- Horizontal rail at mid-height in each long side of a laser machine's cabin. It lets the posts above it stand at another spacing than those below. Lengths are from the foremost post's centre.
- Lower posts, under the rail: at 0, 2,100, 4,205, 4,415, 6,345 and 7,385 mm.
- Upper posts, on it: eight, 1,050 apart, from 0 to 7,350.
- All posts are steel hollow sections, 80 along the rail and 50 across. Outer faces are flush.
- Seven side panels, one to a bay, rest on the rail's top with a 2 mm lip and are held there at the middle of each bay, 525 from the posts. They must come off.
- Load: roof, panel and frame bring about 100 kg, or 1 kN, to each upper post (estimate).
- Indoors, dusty. Two per machine, 200 a year.

Three upper posts stand near the middle between two lower ones, so the rail works as a beam. The longest span is 2,105 mm. Taken as freely supported, 1 kN in its middle gives 1,000 x 2.105 / 4 = 526 N m. A 50 x 50 x 3 hollow section has 7.8 cm³, so the stress is 67 MPa, against 235 for S235. The welded posts stiffen it further.

The 50 mm width equals the posts' depth, so inner and outer faces are flush and the panels meet no step. The length of 7,465 ends at the outer edges of the first and last lower posts.

The rail is a sawn length of tube, drilled and tapped M6 in its top wall at seven places, 1,050 apart. Three turns of thread in a 3 mm wall are enough there, as the panel's weight rests on the rail and the screw only keeps it in place. The threads are masked when the frame is painted.

The part in build123d (millimetres):

```python
"""Waist rail."""

from build123d import *

PANELS = 7
PANEL_PITCH = 1050
PANEL_X = [-PANEL_PITCH * (k + 0.5) for k in range(PANELS)]
POST_W = 80
POST_X = [0, -2100, -4205, -4415, -6345, -7385]
WAIST = 50
WAIST_SPAN = (POST_X[-1] - POST_W / 2, POST_X[0] + POST_W / 2)
PX = (1, 0, 0)
PY = (0, 1, 0)
UP = (0, 0, 1)
CUT = Mode.SUBTRACT


def across(axis, at):
    return {"X": Plane.YZ.offset(at), "Y": Plane.XZ.offset(-at), "Z": Plane.XY.offset(at)}[axis]


def push(sketch, axis, span, mode):
    extrude(sketch, amount=max(span) - min(span), dir={"X": PX, "Y": PY, "Z": UP}[axis], mode=mode)


def rounds(axis, span, diameter, places=((0, 0),), mode=Mode.ADD):
    with BuildSketch(across(axis, min(span)), mode=Mode.PRIVATE) as section:
        with Locations(*places):
            Circle(diameter / 2)
    push(section.sketch, axis, span, mode)


def holes(axis, span, diameter, places=((0, 0),)):
    rounds(axis, span, diameter, places, CUT)


def box_tube(axis, span, size, wall, middle=(0, 0)):
    """Cold-formed hollow section, EN 10219."""
    with BuildSketch(across(axis, min(span)), mode=Mode.PRIVATE) as section:
        with Locations(middle):
            RectangleRounded(*size, 2 * wall)
            RectangleRounded(size[0] - 2 * wall, size[1] - 2 * wall, wall, mode=CUT)
    push(section.sketch, axis, span, Mode.ADD)


with BuildPart() as rail:
    box_tube("X", WAIST_SPAN, (WAIST, WAIST), 3)
    holes("Z", (0, WAIST), 6, [(x, 0) for x in PANEL_X])

result = rail.part
```
